Two spring stacks in a power module push up with 5.7 kN each, and this part holds them down. Take the centre of its underside as datum. The springs bear at (±19, 0) on rings 16.3 mm across; M4 screws come up at (±28, ±18.5) and (0, ±13) from below, ending 5 mm up, and draw it onto insulating posts at z = 0. It is earthed, so it must keep 2.5 mm from two live straps that pass it upright: one fills x = 4.1 to 21.1, y = 18.5 to 20.5, the other is its half-turn image about the centre. Housing walls leave 64.8 x 45.8 mm round the plate but only 64.1 x 45.1 mm at their foot, and plastic bosses begin 6.7 mm up. The housing is lowered over the fitted plate, and its two screw ears, 6.4 mm wide, pass at (-8, 19.4) and (8, -19.4), reaching in to y = ±16.2. Gel is poured from above and must reach the space below. Production is 30,000 a year.

The plate is a short beam between screws. At worst, half the load, 5.7 kN, acts 13.3 mm from the outer screws, across a middle section of 51.6 x 5 mm: 76 N m over 215 mm³ is about 350 MPa. Mild steel would yield, so I take 42CrMo4, blanked, then drilled, tapped and hardened.

At 5 mm thick it gives the M4 screws seven turns of thread, uses their full length and stays under the bosses.

The outline is 63.6 x 44.6 mm at the corners, where the screws are, so the housing's foot passes it with 0.25 mm a side. Between them the long sides are cut back to y = ±15, rising to a rounded peak of 16.8 mm beside the middle screws. That leaves about 3 mm to the live straps, and 1.2 mm to the housing's ears as they pass the other two notches. All four notches are alike, so the plate fits either way round and either face up.

A 12 mm window in the middle lets gel down and air up. It lies between the two spring rings.

The part in build123d (millimetres):

```python
"""Clamp plate. Cut back between its tapped holes, to stay clear of the live straps and the housing's ears; gel and air pass its window."""

from build123d import *

SCREW_D = 4
SCREW_X = 28
SCREW_Y = 18.5
MIDDLE_Y = 13
SCREWS = [(side * x, side * y) for side in (1, -1) for x, y in ((-SCREW_X, SCREW_Y), (0, MIDDLE_Y), (SCREW_X, SCREW_Y))]
PLATE_T, PLATE_R, PLATE_EDGE, PLATE_WAIST, PLATE_PEAK, PLATE_WINDOW = 5, 3.5, 3.8, 15, 17.5, 12
PLATE_QUARTER = [(SCREW_X + PLATE_EDGE, SCREW_Y + PLATE_EDGE), (SCREW_X - PLATE_EDGE, SCREW_Y + PLATE_EDGE), (SCREW_X - PLATE_EDGE, PLATE_WAIST), (PLATE_EDGE, PLATE_WAIST)]
PLATE_HALF = [*PLATE_QUARTER, (0, PLATE_PEAK), *[(-x, y) for x, y in PLATE_QUARTER[::-1]]]
PLATE_OUTLINE = PLATE_HALF + [(-x, -y) for x, y in PLATE_HALF]

with BuildPart() as plate:
    with BuildSketch() as outline:
        Polygon(*PLATE_OUTLINE, align=None)
        fillet(outline.vertices(), PLATE_R)
    extrude(amount=PLATE_T)
    with Locations(*SCREWS):
        Hole(SCREW_D / 2)
    Hole(PLATE_WINDOW / 2)

result = plate.part
```
